Please draw the walls of a terminal box on a pump's round steel shell. They guard three live pins at 208 V; a separate lid will close the front and the underside.

The shell's outside radius is 88.9. The pins' common axis meets the pump's axis at right angles, and their tips reach 102.9 from the pump's axis. They lie within 10 of their own axis. Three motor wires and an earth wire come down from above, through a rubber grommet that needs a 16 mm hole in 1.5 mm sheet. The earth wire ends on an M5 clinch stud inside the box.

The lid is held by two 3.5 mm tapping screws, 106 apart. A cabinet panel stands 146 from the pump's axis. The pump vibrates and its shell gets warm. Quantity: 2,000 a year.

Wires that enter from above need room to turn, so I centre the box 13 mm above the pins. That leaves 44 mm between the top pin and the upper wall, where the grommet's 16 mm hole is.

Three walls are enough, since the lid shuts the fourth side. They're one strip of 1.52 mm steel, 84 mm wide outside, laser cut and bent. The upper wall's inner edge is cut to the shell's 88.9 mm radius, and the side walls meet the shell along straight edges, so that the box can be welded on without gaps and painted with the pump.

Each side wall ends in an ear turned outward, 125 mm from the pump's axis. The lid seats there, 22 mm beyond the pins' tips and 21 mm short of the cabinet. The ears carry 2.8 mm holes for the tapping screws. Turned outward, they leave the opening free for a hand with a spade or flag terminal. A 5 mm hole in one side wall takes the earth stud. It's pressed in before the box is welded on, so mask the stud and the sheet round it before painting: the earth wire's ring needs bare metal.

The model, in CadQuery:

```python
"""Terminal fence. The origin lies on the pump's axis, 13 above the pins' axis; y points up and z outward along the pins."""

from math import sqrt
import cadquery as cq

FRAME_T = 1.52
RELIEF = 3.5  # slot between the upper wall's edge and the lid, too narrow for a finger
GROMMET_HOLE = 16
PUMP_R = 88.9
FENCE_W = 84
FENCE_EAR = 18
FENCE_OUT = 125

# Bends have an inside radius of one thickness.
half, bend = FENCE_W / 2, 2 * FRAME_T
inner = half - FRAME_T
bottom = sqrt(PUMP_R**2 - inner**2)
height = FENCE_OUT - RELIEF - bottom

inside = (
    cq.Workplane("XY", origin=(0, -FRAME_T, bottom))
    .rect(2 * inner, FENCE_W)
    .extrude(height)
    .edges("|Z and >Y")
    .fillet(FRAME_T)
)
fence = (
    cq.Workplane("XY", origin=(0, 0, bottom))
    .rect(FENCE_W, FENCE_W)
    .extrude(height)
    .edges("|Z and >Y")
    .fillet(bend)
    .cut(inside)
)

ear = (
    cq.Workplane("XZ", origin=(0, -half, 0))
    .moveTo(half + FENCE_EAR, FENCE_OUT)
    .lineTo(inner + bend, FENCE_OUT)
    .tangentArcPoint((-bend, -bend))
    .lineTo(inner, PUMP_R)
    .lineTo(half, PUMP_R)
    .lineTo(half, FENCE_OUT - bend)
    .tangentArcPoint((FRAME_T, FRAME_T))
    .lineTo(half + FENCE_EAR, FENCE_OUT - FRAME_T)
    .close()
    .extrude(-(FENCE_W - bend - 1))
)
fence = fence.union(ear).union(ear.mirror("YZ"))

pump = cq.Workplane("XZ").circle(PUMP_R).extrude(FENCE_W, both=True)
grommet = (
    cq.Workplane("XZ", origin=(0, half, FENCE_OUT - 20))
    .circle(GROMMET_HOLE / 2)
    .extrude(5, both=True)
)
earth = (
    cq.Workplane("YZ", origin=(-inner, 14, FENCE_OUT - 20))
    .circle(5 / 2)
    .extrude(5, both=True)
)
lid_screws = (
    cq.Workplane("XY", origin=(0, 0, FENCE_OUT))
    .pushPoints([(side * (half + FENCE_EAR - 7), 0) for side in (-1, 1)])
    .circle(2.8 / 2)
    .extrude(5, both=True)
)

result = fence.cut(pump).cut(grommet).cut(earth).cut(lid_screws)
```
